Please design the landing foot for a 51 g toy-sized drone that comes down on tables and wooden floors. It should not scratch or skid, and has to go on by hand in a second, from below.

Take the floor as z = 0 and the pod's axis as centre. The pod's underside is at z = 3, about 7.8 across, with a plain 3.0 hole through a plate that ends at z = 4.2. Above the plate there is free space of radius 3.1 up to z = 6.2, where motor leads cross. A tilted landing puts the whole weight, 0.5 N, on one foot. It must not drop out in flight. Four per craft make 400,000 a year.

Soft, grippy and pushed in by hand: that points to TPE, injection moulded, with no screw or glue.

The pad is 5 across and 3 high, with a 0.8 round at its lower edge. A 3.0 stem fills the hole. Above the plate it swells to a 3.7 head, which overlaps the hole's edge by 0.35 all round and keeps the foot in. The head narrows to 2.4 at its tip, so it finds the hole and squeezes through.

The stem ends at z = 5.7, 0.5 below the leads.

Pulled out along its axis, the head would be an undercut. The mould therefore parts along the axis, and each half of the foot lies in its own plate.

CAD program (CadQuery, mm):

```python
"""Foot. A soft pad, whose headed stem is pushed through the pod's floor."""

import cadquery as cq

SEAM = 20  # height at which the shells meet
POD = [(3, 3.9, 3.9, 3.9), (4, 4.6, 4.4, 4.4), (6, 5.6, 5, 4.9), (8, 6.3, 5.6, 5.4), (12, 6.9, 7.8, 6.2), (16, 7.2, 11.4, 6.9), (18.5, 7.35, 13.3, 7.25), (SEAM, 7.4, 13.9, 7.4)]
POD_FLOOR = 4.2
FOOT_D, FOOT_H = 5, POD[0][0]
STEM_D, STEM_HEAD_D, STEM_TOP = 3, 3.7, POD_FLOOR + 1.5

foot = (
    cq.Workplane("XZ")
    .polyline([(0, 0), (FOOT_D / 2 - 0.3, 0), (FOOT_D / 2, FOOT_H), (STEM_D / 2, FOOT_H), (STEM_D / 2, POD_FLOOR), (STEM_HEAD_D / 2, POD_FLOOR),
               (STEM_HEAD_D / 2, POD_FLOOR + 0.3), (STEM_D / 2 - 0.3, STEM_TOP), (0, STEM_TOP)])
    .close()
    .revolve(360, (0, 0, 0), (0, 1, 0))
    .faces("<Z").edges().fillet(0.8)
)

result = foot
```
